Cover the ported face of a chiller's plate evaporator, which can fall to about -20 °C in a 30 °C room. The face is 74 × 156 mm, and the foam already round its sides brings the outline to 86 × 168 mm with 23 mm corner radii; that foam's edge must be covered too. Four pipes stand out 20 mm to either side of the centre and 60 mm above and below it: two 16 mm water tails in one column, whose hoses end 7 mm from the face, and two 11.1 mm refrigerant stubs in the other, with their lines already brazed on when this part is fitted, 1,500 times a year.

This is a flat cover with four openings, so it is die cut from closed-cell foam sheet and glued on.

- The outline is 86 × 168 mm with 23 mm corners. It closes over the edge of the side insulation and leaves no bare metal at the joint.
- At 6 mm thick it stops 1 mm short of the hose ends, so the hoses can be pushed fully home.
- The two water holes are 17 mm, which is 0.5 mm clear all round the tails. The two refrigerant holes are 11 mm, to close on the stubs: at 17 mm they would leave a 3 mm gap round each, where cold metal stays bare and can sweat. The water holes have no slit and cannot pass the brazed lines, so the pad cannot be fitted the wrong way round.
- The brazed lines cannot pass through closed holes, so the die also cuts two slits, each running 17.5 mm from a refrigerant hole straight out to the near long edge. Left to the fitter's knife, that would be two cuts a pad, or 3,000 a year by hand. The model shows the slits 0.5 mm wide, but the die takes no foam out of them, so they close again round the lines.

Over the 74 × 156 mm face the pad lets in about 0.0115 m² × 50 K / 0.296 m²K/W = 2 W.

The model, in FreeCAD:

```python
"""Evaporator front pad."""

import FreeCAD as App
import Part
from FreeCAD import Vector

EVAPORATOR_SIZE = (74, 156, 55)
EVAPORATOR_R = 17
EVAPORATOR_PORTS = (40, 120)
FOAM = 6


def pattern(dx, dy):
    return [Vector(x, y, 0) for x in (-dx / 2, dx / 2) for y in (-dy / 2, dy / 2)]


def rod(d, length, start):
    return Part.makeCylinder(d / 2, length, start)


def slab(w, h, r, z, height):
    box = Part.makeBox(w, h, height, Vector(-w / 2, -h / 2, z))
    corners = [e for e in box.Edges if e.BoundBox.ZLength > height / 2]
    return box.makeFillet(r, corners)


def pad(w, d, r, openings):
    sheet = slab(w + 2 * FOAM, d + 2 * FOAM, r + FOAM, 0, FOAM)
    for centre, size in openings:
        sheet = sheet.cut(rod(size, FOAM, centre))
    return sheet


def slit(length, end):
    """A cut of the die from beyond the left edge into a hole, drawn 0.5 wide."""
    return Part.makeBox(length, 0.5, FOAM, end - Vector(length, 0.25, 0))


ports = pattern(*EVAPORATOR_PORTS)
stubs, tails = ports[:2], ports[2:]  # refrigerant on the left, water on the right
result = pad(*EVAPORATOR_SIZE[:2], EVAPORATOR_R, [(p, 11) for p in stubs] + [(p, 17) for p in tails])
for p in stubs:  # their lines are already brazed on
    result = result.cut(slit(EVAPORATOR_SIZE[0] / 2, p))
Part.show(result)
```
